A pair of angular contact bearings holds a ball screw in its block. This part keeps their outer rings in. Datum: the screw's axis, with z = 0 at the outer ring's end face, outward positive; mm.

- Outer ring: 28 outside, 17.2 inside. It stands 0.5 proud of the block.
- The inner ring and a 16.5 mm spacer turn inside; a locknut, 23 across, turns from z 5.5 outward.
- The block has M3 threads at x ±13, y ±13. Its top is 17 above the axis, and nothing may rise above that.
- Thrust outward: 720 N in service, 4.6 kN in a rare runaway onto the end stop.
- 180 a year.

Only 5.5 mm lies between bearing and locknut, so the cover is a flat 5 mm plate that leaves 0.5 mm of air. It is 34 square, level with the block's top.

A 20 mm bore clears the turning spacer and inner ring and still bears on the outer ring from 20 to 28. As the ring stands proud, the cover presses on the ring and never bottoms on the block.

The runaway uses most of its strength. Half of 4.6 kN, acting 5.4 mm inside the screws on the 14 x 5 section beside the bore, gives about 210 MPa, under the 240 at which 6061-T6 yields. The M3 screws see 1.15 kN each, or 229 MPa. The service thrust alone gives a sixth of both figures, but as the cover never bottoms, tightening the screws bends it too. The usual 1 N m on an M3, about 1.7 kN a screw, would give some 305 MPa and leave the cover dished. So the screws are tightened to 0.4 N m only: about 0.67 kN each, 2.7 kN in all, which holds the ring against 720 N and bends the cover to about 120 MPa.

Milling from plate suits so plain a shape; bore and four clearance holes come from one side.

The model, in CadQuery:

```python
"""Bearing cover."""

import cadquery as cq

CLEARANCE = {2: 2.4, 2.5: 2.9, 3: 3.4, 4: 4.5, 5: 5.5, 6: 6.6}

LID_W, LID_T, LID_BORE, LID_SCREWS = 34, 5, 20, 13  # bearing cover

result = (
    cq.Workplane("XY")
    .rect(LID_W, LID_W)
    .extrude(LID_T)
    .edges("|Z")
    .fillet(3)
    .faces(">Z")
    .workplane(origin=(0, 0, LID_T))
    .hole(LID_BORE)
    .faces(">Z")
    .workplane(origin=(0, 0, LID_T))
    .rarray(2 * LID_SCREWS, 2 * LID_SCREWS, 2, 2)
    .hole(CLEARANCE[3])
)
```
